This plate closes the rear of a robot arm's hollow base and carries its connectors. Measure from the base's centre line and underside, where the table lies.
- Base end: 180 mm wide, 165 high, top corners rounded 10. M4 threads at ±85 across, 9, 80 and 152 up, and at ±45 across, 158 up.
- Two round sockets: 50.8 square flanges, 41.3 bodies passing through, four M3 screws on a 39.7 square.
- One D-sub: 39.2 x 12.5 flange, 27.5 x 10.7 body, M3 screws 33.3 apart.
- Two M14 air unions, 17 across flats.
- One M4 earth screw, inside.
- A battery hatch, 160 x 58, in the upper half: four M3 screws on 148 x 40. The parts on its back take up 135 x 44.

Plugs are pushed and pulled by hand. Fitters can't hold loose nuts behind the sockets or the hatch. Dry indoor use; 500 a year.

With no nuts behind the sockets and hatch, the plate itself must hold fourteen M3 threads and one M4. That sets its thickness: 4 mm gives an M3 thread eight turns. Stainless 304 holds such threads well and needs no paint, so the earth screw meets bare metal. The outline and openings are laser-cut, and the threads are drilled and tapped in a jig.

The lower edge stays 3 mm above the table. The round sockets sit at ±50 across, 45 up. Their flanges leave 49 mm between them, where the two unions fit at ±11. The D-sub lies above, at 76. The hatch opening, 136 x 48, passes the cells and their board, and leaves the hatch 12 mm of overlap at the ends and 5 mm above and below. Socket cut-outs are 0.7 mm larger than the bodies, so the screws set their position.

CAD program (CadQuery, mm):

```python
"""Rear panel. Carries the sockets for the controller's cables. Drawn lying on its inner face, as seen from outside: x runs to the right from the centre line, y up from the base's underside"""

import cadquery as cq

CLEAR = {3: 3.4, 4: 4.5, 5: 5.5, 6: 6.6}


def grid(xs, y):
    """Places in pairs, to both sides of the x axis."""
    return [(x, side * y) for x in xs for side in (1, -1)]


BASE_W = 180
BASE_H = 165
BASE_CORNER = 10
RELIEF_H = 3
REAR_T = 4
PANEL_SCREWS = [(u, v) for u in (-85, 85) for v in (9, 80, 152)]
PANEL_TOP_ROW = 158
REAR_SCREWS = PANEL_SCREWS + [(u, PANEL_TOP_ROW) for u in (-45, 45)]  # between these two, the base's top edge has a slot for cables
POWER_AT, SIGNAL_AT, BASE_DSUB_AT, EARTH_AT = (50, 45), (-50, 45), (0, 76), (36, 80)
BASE_UNIONS = [(-11, 45), (11, 45)]
BATTERY_HATCH_AT = (0, 123)
BATTERY_OPENING = (136, 48)
BATTERY_CORNER = 3
BATTERY_HATCH_SCREWS = grid((-74, 74), 20)
UNION_M = 14
PANEL_PLAY = 0.3
SOCKET_BACK = 41.3
SOCKET_SCREWS = grid((-19.85, 19.85), 19.85)
DSUB_BACK = (27.5, 10.7)
DSUB_SCREWS = [(-16.65, 0), (16.65, 0)]
CUTOUT_PLAY = 0.7
SOCKET_CUTOUT, DSUB_CUTOUT = SOCKET_BACK + CUTOUT_PLAY, [size + CUTOUT_PLAY for size in DSUB_BACK]


def about(centre, places):
    return [(centre[0] + x, centre[1] + y) for x, y in places]


SOCKET_HOLES = about(POWER_AT, SOCKET_SCREWS) + about(SIGNAL_AT, SOCKET_SCREWS)
REAR_THREADS = {3: SOCKET_HOLES + about(BASE_DSUB_AT, DSUB_SCREWS) + about(BATTERY_HATCH_AT, BATTERY_HATCH_SCREWS), 4: [EARTH_AT]}

battery_opening = (
    cq.Workplane("XY")
    .box(*BATTERY_OPENING, REAR_T, centered=(True, True, False))
    .edges("|Z")
    .fillet(BATTERY_CORNER)
    .translate((*BATTERY_HATCH_AT, 0))
)

panel = (
    cq.Workplane("XY")
    .box(BASE_W, BASE_H - RELIEF_H, REAR_T, centered=(True, False, False))
    .translate((0, RELIEF_H, 0))
    .edges("|Z and >Y")
    .fillet(BASE_CORNER)
    .faces(">Z")
    .workplane(origin=(0, 0, REAR_T))
    .pushPoints(REAR_SCREWS)
    .hole(CLEAR[4])
    .pushPoints([POWER_AT, SIGNAL_AT])
    .hole(SOCKET_CUTOUT)
    .pushPoints(BASE_UNIONS)
    .hole(UNION_M + PANEL_PLAY)
    .pushPoints([BASE_DSUB_AT])
    .rect(*DSUB_CUTOUT)
    .cutBlind(-REAR_T)
    .cut(battery_opening)
)
for m, places in REAR_THREADS.items():
    panel = panel.pushPoints(places).hole(m)

result = panel
```
